- Body of a small camera quadcopter: guards four propellers, encloses the electronics, lands on the floor. Origin: frame centre on the floor, nose toward -y, left toward +x.
- Propellers: 76 mm, at x and y ±46.5, seats at z 21.5 or lower, blades below.
- Clamped between a lower plate (z 8 to 9.5) and an upper one (z 32.5), tied by four posts 29.2 mm out on the axes: 4 mm hexagons, round 3.5 mm for the lowest 7.5 mm.
- Boards inside: 33 mm square, turned 45°. A USB-C port facing the front right propeller at z 16.8 must be reachable.
- Skids seat at z 8, hooked over the lower plate and screwed 71.3 mm out at left, right and rear. In front, M2 screws pass upward at x ±12.1, 80 mm ahead, into the camera cage, which stands on the body at z 18.5.
- Two aerials lie inside, clear of metal; motor wires enter under the upper plate, and two 3 mm battery leads at the left rear, at z 26.2.
- 60 N sideways; most knocks come nose first.
- 1,000 a year, within 210 mm square.

One body has to guard, enclose and land, and 1,000 a year pays for a mould, so I injection mould it in polycarbonate, which takes knocks. All shapes open up or down and the mould needs no slides. Vents and port window are formed where its halves shut on each other at 4 degrees.

Each ring has a throat of 39.3 mm radius, 1.3 mm more than the blade tip's, a wall 2 mm thick that thins to 1.4 mm in the mouth, and a bell mouth that opens to 45 mm. The throat ends at z 12, and blades above that turn in the mouth, where the gap is wider: 2.8 mm at z 16 and 7 mm at z 18.5. Tips above z 18.5 are not guarded; with a seat at z 21.5 that is the first 3 mm under it. A propeller whose tips reach in there needs a motor with a lower seat, so that they turn below z 18.5. A lip runs round all four at 47.2 mm radius and meets a wall first. The front rings get a second wall under it for nose-first knocks.

The webs between the rings are hollow and open downward, which saves mass and leaves room for the aerials. Ribs inside stop 0.15 mm above the skids' seat and back them when they are hit. The posts' hexagonal bores start at 4.2 mm across flats and widen upward, so a post drops in but can't turn. The ring walls run on down to form eight feet.

The model, in build123d:

```python
"""Duct."""

from functools import cache
from math import cos, radians, sin, tan
from build123d import *

ROTOR = 46.5  # each rotor axis from the centre, in x and y
POST_AT = 29.2
POST_D = 3.5
POST_L = 23
POST_AF, POST_END_L = 4, 7.5  # the posts are hexagon bar, keyed in the tower
M2_CLEAR = 2.2
M2_PILOT = 1.7
PLAY = 0.25
FIT = 0.15
SHUT_OFF = 4  # degrees of lean where the halves of a mould shut on each other
RIM_Z, LIP_Z, DUCT_Z = 8, 17, 18.5
BOTTOM_T, TOP_T = 1.5, 3
BAY_Z = RIM_Z + BOTTOM_T
DECK_Z = BAY_Z + POST_L
BORE_R, WALL_R, LIP_R, LIP_ROUND = 39.3, 41.3, 47.2, 1  # for 76 mm propellers
BELL = [(BORE_R, RIM_Z), (39.4, 12), (45, DUCT_Z)]
UNDER_BELL = [(WALL_R, RIM_Z), (41.4, 13), (45.2, LIP_Z)]
WEB_END, WEB_END_R, WEB_HALF, LIP_NOTCH_R = 73.3, 42, 23.5, 17
NOSE_END, NOSE_END_R, NOSE_HALF, NOSE_LIP, NOSE_LIP_R = 82.4, 200, 38.5, 83.3, 6
WEB_DRAFT, PIN_DRAFT = 0.2, 0.1
WEB_CEILING = LIP_Z
WEB_ROOM = [(25, -16), (67, -16), (71.6, -5.6, 1), (71.6, 5.6, 1), (67, 16), (25, 16)]
NOSE_ROOM = [(25, -15.2), (81, -15.2, 1), (81, 15.2, 1), (25, 15.2)]
WEB_POCKET = [(72.6, 6.8, 0.5), (75.9, 17.8, 0.5), (69.5, 14, 0.5)]
NOSE_POCKET = [(81.9, 16.4, 0.8), (82.9, 25.2, 0.6), (73, 25.2), (73, 16.4)]
WEB_WINDOW = [(56.2, 0, 1), (68.6, -5, 1.2), (68.6, 5, 1.2)]
NOSE_WINDOW = [(59.5, 0, 1.5), (76.5, -10, 1.5), (76.5, 10, 1.5)]
WEB_RIBS, RIB_T, RIB_Z = (POST_AT, 53), 1.2, 13  # an aerial passes under them
SKID_SEATS, SKID_SEAT_GAP = (40, 57), 8  # pairs of ribs on the ring walls that back the skids; an aerial passes between them
SKID_SCREW, SKID_BOSS_R, NOSE_BOSS_R = 71.3, 2.2, 2.4
NOSE_SCREW = (12.1, -80)
FOOT = [(46.5, RIM_Z), (54, 0), (61.3, 0), (66, RIM_Z)]
FOOT_DRAFT, FOOT_FLANK_R, FOOT_ROUND = 0.3, 30, 4
BUMPER = [(44.4, 11.3), (45.5, 11.3), (45.7, LIP_Z), (44.3, LIP_Z)]
BUMPER_RIBS = (-111, -31, -11)  # degrees round the front left ring
BUMPER_RUN_OUT = 4
TOWER_FOOT_Z, COLLAR_Z, COLLAR_FROM = 17.2, 35, 25
TOWER_FLANK = [(45.3, COLLAR_Z), (44.6, 23.5), (42.3, TOWER_FOOT_Z)]  # it sweeps down into the bell mouth
TOWER_INSIDE_R = 46.8  # at the deck
RAMP_TOP, RAMP_FOOT, RAMP_ROUND, RAMP_WALL = 33.6, 51.3, 1.1, 2.4
FRONT_RAMP_TOP = 31.5
TOWER_BACK = (32.8, 33.8)
BAY_HALF, RAMP_ROOM_FROM = 27.4, 33
POST_BOSS_AF, POST_PLAY, POST_DRAFT = 6, 0.1, 0.6
POST_SHOULDER_Z = BAY_Z + POST_END_L
VENTS, VENT_PITCH, VENT_W, VENT_Z, VENT_SPLIT_R = 6, 6.6, 1.6, (16.7, 19.8), 43.3
PORT_RING, PORT_VENTS, PORT_Z = 2, (2, 3, 4), (13.3, 20.3)  # a window for the video unit's USB-C plug takes their place
WIRE_NOTCH_W, WIRE_NOTCH_H = 25, 3.2
LEAD_NOTCH_W, LEAD_NOTCH_H, LEAD_NOTCH_AT = 15, 8.2, 6
PAD = [(-5.3, -2.3, 3), (-3.6, -3.6, 2.5), (0, -11.7, 2.25), (3.6, -3.6, 6), (11.7, 0, 2.25), (3.6, 3.6, 6),
       (1.7, 8.25, 2.2), (-1.3, 8.25, 2), (-3, 7, 1.5)]  # about the front rotor axis
PLATE_NOSE = [(2.8, -42.8, 2.5), (5, -38.9, 2), (14, -38.9, 4)]
PLATE_WAIST = [(20.3, -16.3, 8), (20.3, -6.6, 4.5), (32.1, -2.2, 2.6)]
PLATE_TAIL = [(15, 39.2, 2), (6.4, 52.6, 2.8), (1.4, 46.6, 1.5)]
RINGS = [(ROTOR, ROTOR), (-ROTOR, ROTOR), (-ROTOR, -ROTOR), (ROTOR, -ROTOR)]
SHORT_WEBS, NOSE = (0, 90, 180), 270
UP, RIGHT_ANGLES = (Align.CENTER, Align.CENTER, Align.MIN), (0, 90, 180, 270)
HALF_A_FLAT = Rot(0, 0, 30)  # turns a hexagon so that its flats face along x


def outline(corners):
    """A polygon whose corners are (x, y) or (x, y, radius)."""
    with BuildSketch() as sketch:
        Polygon(*[c[:2] for c in corners], align=None)
        for x, y, radius in (c for c in corners if len(c) == 3 and c[2]):
            fillet(sketch.vertices().sort_by_distance((x, y, 0))[0], radius)
    return sketch.sketch


def flip_x(corners, about=0):
    return [(2 * about - c[0], *c[1:]) for c in reversed(corners)]


def flip_y(corners):
    return [(c[0], -c[1], *c[2:]) for c in reversed(corners)]


def pair(x, y):
    return [(x, y), (-x, y)]


def cross(radius):
    return [(radius, 0), (0, radius), (-radius, 0), (0, -radius)]


def hexagon(across):
    with BuildSketch() as sketch:
        RegularPolygon(across / 2, 6, major_radius=False)
    return sketch.sketch


def turned(*angles, z=0):
    return [Location((0, 0, z), angle) for angle in angles]


def facing_centre():
    """A place at each rotor axis whose +x points to the frame's centre."""
    return [Location((x, y, 0), 225 + angle) for (x, y), angle in zip(RINGS, RIGHT_ANGLES)]


def post_places(z):
    """Each with a flat toward the bay."""
    return [turn * Pos(POST_AT, 0) * HALF_A_FLAT for turn in turned(*RIGHT_ANGLES, z=z)]


def bell(section, beyond=()):
    """A solid of revolution: a line, the arc that continues it, and straight lines beyond."""
    foot, knee, mouth = section
    with BuildPart() as part:
        with BuildSketch(Plane.XZ):
            with BuildLine():
                wall = Line(foot, knee)
                TangentArc(knee, mouth, tangent=wall % 1)
                Polyline(mouth, *beyond, (0, (mouth, *beyond)[-1][1]), (0, foot[1]), foot)
            make_face()
        revolve(axis=Axis.Z)
    return part.part


def prism(sketch, z0, z1, draft=0):
    with BuildPart() as part:
        with BuildSketch(Plane.XY.offset(z0)):
            add(sketch)
        extrude(amount=z1 - z0, taper=draft)
    return part.part


def tower_block(flank, inset=0):
    """The four-pointed tower between the rings, with a ramp at the sides and the front."""
    z0, z1 = flank[-1][1], flank[0][1]
    with BuildPart() as tower:
        with BuildSketch(Plane.XZ):
            half = [(RAMP_FOOT - inset, z0), (RAMP_TOP - inset, z1)]
            add(outline(half + flip_x(half)))
        extrude(amount=RAMP_FOOT + 1, both=True)
        with BuildSketch(Plane.YZ):
            add(outline([(inset - RAMP_FOOT, z0), (TOWER_BACK[1] - inset, z0), (TOWER_BACK[0] - inset, z1), (inset - FRONT_RAMP_TOP, z1)]))
        extrude(amount=RAMP_FOOT + 1, both=True, mode=Mode.INTERSECT)
        with Locations(*facing_centre()):
            add(bell(flank), rotation=(0, 0, 180), mode=Mode.SUBTRACT)
    return tower.part


def duct_tower():
    with BuildPart() as tower:
        add(tower_block(TOWER_FLANK))
        ramps = [f for f in tower.faces().filter_by(GeomType.PLANE) if 0.01 < f.normal_at().Z < 0.99]
        fillet([e for f in ramps for e in f.edges() if e.geom_type != GeomType.LINE], RAMP_ROUND)
        with BuildSketch(Plane.XY.offset(DECK_Z)):  # a collar stays round each side lug of the top plate
            add(offset(top_plate_outline(), PLAY, mode=Mode.PRIVATE))
            Rectangle(2 * COLLAR_FROM, 2 * RAMP_FOOT)
        extrude(amount=TOP_T, mode=Mode.SUBTRACT)
    return tower.part


def duct_hollow():
    """The electronics bay, and the room in the webs and ramps; all of it opens downward."""
    with BuildPart() as room:
        with Locations(*turned(*SHORT_WEBS)):
            add(prism(outline(WEB_ROOM), RIM_Z, WEB_CEILING, 1))
            for pocket in (WEB_POCKET, flip_y(WEB_POCKET)):
                add(prism(outline(pocket), RIM_Z, WEB_CEILING, 1))
        with Locations(*turned(NOSE)):
            add(prism(outline(NOSE_ROOM), RIM_Z, WEB_CEILING, 1))
            for pocket in (NOSE_POCKET, flip_y(NOSE_POCKET)):
                add(prism(outline(pocket), RIM_Z, WEB_CEILING, 1))
        with BuildSketch(Plane.XY.offset(RIM_Z)):
            Rectangle(2 * BAY_HALF, 2 * BAY_HALF)
        extrude(amount=DECK_Z - RIM_Z, taper=1)
        for angle, top in ((0, RAMP_TOP), (180, RAMP_TOP), (NOSE, FRONT_RAMP_TOP)):
            slope = (COLLAR_Z - TOWER_FOOT_Z) / (RAMP_FOOT - top)
            end, start = RAMP_FOOT - RAMP_WALL, RAMP_ROOM_FROM + 0.3
            with BuildSketch(Plane.XZ.rotated((0, 0, angle))):
                add(outline([(RAMP_ROOM_FROM, WEB_CEILING - 1), (end + 2 / slope, WEB_CEILING - 1),
                             (start, TOWER_FOOT_Z + slope * (end - start), 1.5)]))
            extrude(amount=WEB_HALF / 4, both=True)
        with Locations(*facing_centre()):
            add(bell(UNDER_BELL, [(TOWER_INSIDE_R, DECK_Z)]), rotation=(0, 0, 180), mode=Mode.SUBTRACT)

        # ribs and bosses
        for x in WEB_RIBS:
            with BuildSketch(Plane.XY.offset(RIB_Z)):
                with PolarLocations(x, 4):
                    Rectangle(RIB_T, WEB_HALF)
            extrude(amount=WEB_CEILING - RIB_Z, taper=-0.7, mode=Mode.SUBTRACT)
        with BuildSketch(Plane.XY.offset(RIM_Z + FIT)):  # just clear of the skids' rims, so that their hooks aren't strained
            for x in SKID_SEATS:
                with PolarLocations(x, 4):
                    Rectangle(RIB_T, WEB_HALF)
            for angle in RIGHT_ANGLES[:2]:
                Rectangle(2 * WEB_END, SKID_SEAT_GAP, rotation=angle, mode=Mode.SUBTRACT)
        extrude(amount=WEB_CEILING - RIM_Z - FIT, taper=-0.7, mode=Mode.SUBTRACT)
        with Locations(*post_places(0)):
            add(prism(hexagon(POST_BOSS_AF), BAY_Z, DECK_Z, -POST_DRAFT), mode=Mode.SUBTRACT)
        with Locations(*[(x, y, RIM_Z) for x, y in cross(SKID_SCREW)[:3]]):
            Cone(SKID_BOSS_R, SKID_BOSS_R + WEB_DRAFT, LIP_Z - RIM_Z, align=UP, mode=Mode.SUBTRACT)
        with BuildSketch(Plane.XY.offset(RIM_Z)):
            with Locations(*pair(NOSE_SCREW[0] + NOSE_BOSS_R, NOSE_SCREW[1] - NOSE_BOSS_R)):
                RectangleRounded(4 * NOSE_BOSS_R, 4 * NOSE_BOSS_R, NOSE_BOSS_R)
            Rectangle(2 * NOSE_POCKET[0][1] - 1.5, 4 * NOSE_END, mode=Mode.INTERSECT)
        extrude(amount=LIP_Z - RIM_Z, taper=-1, mode=Mode.SUBTRACT)
    return room.part


def vent_section(r, bottom, top):
    """From a radius to the leaning face on which the two parts of a vent meet."""
    split = [(VENT_SPLIT_R + (z - VENT_Z[0]) * tan(radians(SHUT_OFF)), z) for z in (bottom, top)]
    return outline([(r, bottom), *split, (r, top)])


def vent_cuts():
    """The vents and the port window in the tower's foot, as the part that opens upward and the part that opens downward."""
    (z0, z1), cuts = VENT_Z, []
    jambs = [radians(VENT_PITCH * (k - VENTS / 2)) for k in (PORT_VENTS[0], PORT_VENTS[-1] + 1)]
    sector = outline([(0, 0), *[(2 * ROTOR * cos(a), 2 * ROTOR * sin(a)) for a in jambs]])
    for r, bottom, lean in ((BORE_R - 1, z0, SHUT_OFF), (ROTOR, z0 - 2, 0)):
        with BuildPart() as window:  # at its sill it still passes a USB-C plug's 12.35 mm body
            with BuildSketch(Plane.YZ):
                add(vent_section(r, *PORT_Z))
            revolve(axis=Axis.Z)
            add(prism(sector, PORT_Z[1], PORT_Z[0], lean), mode=Mode.INTERSECT)
        with BuildPart() as vent:
            with BuildSketch(Plane.XZ):
                add(vent_section(r, bottom, z1))
            extrude(amount=VENT_W / 2, both=True)
        with BuildPart() as slots:
            for ring, place in enumerate(facing_centre()):
                angles = [VENT_PITCH * (k - (VENTS - 1) / 2) for k in range(VENTS) if ring != PORT_RING or k not in PORT_VENTS]
                with Locations(*[place * turn for turn in turned(*angles)]):
                    add(vent.part)
            add(facing_centre()[PORT_RING] * window.part)
        cuts.append(slots.part)
    return cuts


def wire_notches():
    """Ways through the tower's rim for the motor wires, and a deeper one for the battery leads."""
    with BuildPart() as notches:
        for places, width, depth, shift in ((facing_centre(), WIRE_NOTCH_W, WIRE_NOTCH_H, 0),
                                            (facing_centre()[:1], LEAD_NOTCH_W, LEAD_NOTCH_H, -LEAD_NOTCH_AT)):
            with BuildSketch(*[Plane(p * Plane.YZ.offset(BORE_R + 1).location) for p in places]):
                half = [(width / 2 - 1, DECK_Z - depth, 1), (width / 2, DECK_Z + 1)]
                with Locations((shift, 0)):
                    add(outline(half + flip_x(half)))
            extrude(amount=LIP_R - BORE_R)
    return notches.part


def duct_bumper():
    """The second wall under the lip of the front left ring, about that ring's axis."""
    with BuildPart() as bumper:
        with BuildSketch(Plane.XZ.rotated((0, 0, BUMPER_RIBS[0]))):
            add(outline(BUMPER))
        revolve(axis=Axis.Z, revolution_arc=BUMPER_RIBS[-1] - BUMPER_RIBS[0])
        (_, z0), (r1, _) = BUMPER[:2]
        with BuildSketch(Plane.XY.offset(z0)):
            with Locations(*turned(*BUMPER_RIBS)):
                with Locations(((WALL_R + r1 - 1) / 2, 0)):
                    Rectangle(r1 - WALL_R + 0.6, RIB_T)
        extrude(amount=LIP_Z - z0, taper=-5)
        for angle, way in ((BUMPER_RIBS[0], 1), (BUMPER_RIBS[-1], -1)):
            with BuildSketch(Plane.YZ.rotated((0, 0, angle))):
                add(outline([(way * BUMPER_RUN_OUT, z0), (-way * BUMPER_RUN_OUT, z0), (-way * BUMPER_RUN_OUT, LIP_Z)]))
            extrude(amount=LIP_R, mode=Mode.SUBTRACT)
    return bumper.part


def duct_feet():
    """Two landing feet: the ring walls run on downward on both sides of a web."""
    with BuildPart() as wall:
        with BuildSketch(Plane.XZ):
            add(outline([(BORE_R + FOOT_DRAFT, 0), (WALL_R - FOOT_DRAFT, 0), (WALL_R, RIM_Z), (BORE_R, RIM_Z)]))
        revolve(axis=Axis.Z)
    with BuildPart() as feet:
        with Locations((ROTOR, ROTOR), (ROTOR, -ROTOR)):
            add(wall.part)
        with BuildSketch(Plane.XZ) as side:
            with BuildLine():
                RadiusArc(*FOOT[:2], FOOT_FLANK_R)
                Line(*FOOT[1:3])
                RadiusArc(*FOOT[2:], FOOT_FLANK_R)
                Line(FOOT[3], FOOT[0])
            make_face()
            fillet(side.vertices().group_by(Axis.Y)[0], FOOT_ROUND)
        extrude(amount=WEB_HALF, both=True, mode=Mode.INTERSECT)
    return feet.part


@cache
def make_duct():
    with BuildPart() as duct:
        # webs between the rings, their ends hollowed in a wide arc
        with BuildSketch(Plane.XY.offset(RIM_Z)):
            Rectangle(2 * NOSE_END, 2 * WEB_HALF)
            Rectangle(2 * WEB_HALF, 2 * NOSE_END)
            with Locations((0, -NOSE_END)):
                Rectangle(2 * NOSE_HALF, WEB_HALF)
        extrude(amount=LIP_Z - RIM_Z)
        with Locations(*[(x, y, RIM_Z) for x, y in cross(WEB_END + WEB_END_R)[:3]]):
            Cone(WEB_END_R, WEB_END_R - WEB_DRAFT, LIP_Z - RIM_Z, align=UP, rotation=(0, 0, 45), mode=Mode.SUBTRACT)
        with Locations((0, -NOSE_END - NOSE_END_R, RIM_Z)):
            Cone(NOSE_END_R, NOSE_END_R - WEB_DRAFT, LIP_Z - RIM_Z, align=UP, mode=Mode.SUBTRACT)

        # rings, bumpers and the lip that runs round all four
        with Locations(*facing_centre()):
            add(bell(UNDER_BELL))
        bumper = Pos(ROTOR, -ROTOR) * duct_bumper()
        add([bumper, bumper.mirror(Plane.YZ)])
        with BuildSketch(Plane.XY.offset(LIP_Z)) as lip:
            with Locations(*facing_centre()):
                Circle(LIP_R)
            Rectangle(2 * ROTOR, 2 * ROTOR)
            Rectangle(2 * ROTOR, NOSE_LIP, align=(Align.CENTER, Align.MAX))
            fillet([v for v in lip.vertices() if min(abs(v.X), abs(v.Y)) < 1], LIP_NOTCH_R)
            fillet([v for v in lip.vertices() if abs(v.Y + NOSE_LIP) < 0.01], NOSE_LIP_R)
        extrude(amount=DUCT_Z - LIP_Z)
        fillet(duct.faces().sort_by(Axis.Z)[-1].edges(), LIP_ROUND)
        with Locations(*facing_centre()):
            add(bell(BELL), rotation=(0, 0, 180), mode=Mode.SUBTRACT)

        add(duct_tower())
        add(duct_hollow(), mode=Mode.SUBTRACT)
        with Locations(*turned(*RIGHT_ANGLES)):
            add(duct_feet())
        for cut in (*vent_cuts(), wire_notches()):
            add(cut, mode=Mode.SUBTRACT)

        # windows in the webs, and holes
        with BuildSketch(Plane.XY.offset(WEB_CEILING - 1)):
            with Locations(*turned(*SHORT_WEBS)):
                add(outline(WEB_WINDOW))
            add(outline(NOSE_WINDOW), rotation=NOSE)
        extrude(amount=DUCT_Z - WEB_CEILING + 1, mode=Mode.SUBTRACT)
        with Locations(*post_places(0)):  # a post's hexagon can't turn in its bore, and stands on the shoulder at the foot
            add(prism(hexagon(POST_AF + 2 * POST_PLAY), POST_SHOULDER_Z, DECK_Z, -POST_DRAFT), mode=Mode.SUBTRACT)
        with Locations(*post_places(BAY_Z)):
            Cone(POST_D / 2 + POST_PLAY + PIN_DRAFT, POST_D / 2 + POST_PLAY, POST_END_L, align=UP, mode=Mode.SUBTRACT)
        with Locations(*from_above(cross(SKID_SCREW)[:3], RIM_Z)):
            Cone(M2_PILOT / 2, M2_PILOT / 2 - PIN_DRAFT, DUCT_Z - RIM_Z, align=UP, mode=Mode.SUBTRACT)
        with Locations(*from_above(pair(*NOSE_SCREW), RIM_Z)):
            Cone(M2_CLEAR / 2 + PIN_DRAFT, M2_CLEAR / 2, DUCT_Z - RIM_Z, align=UP, mode=Mode.SUBTRACT)
    return duct.part


def top_plate_outline():
    front = [(ROTOR + x, y - ROTOR, r) for x, y, r in PAD] + PLATE_WAIST
    half = PLATE_NOSE + front + flip_y(front) + PLATE_TAIL
    return outline(half + flip_x(half))


def from_above(points, z):
    return [Location((x, y, z)) for x, y in points]


result = make_duct()
```
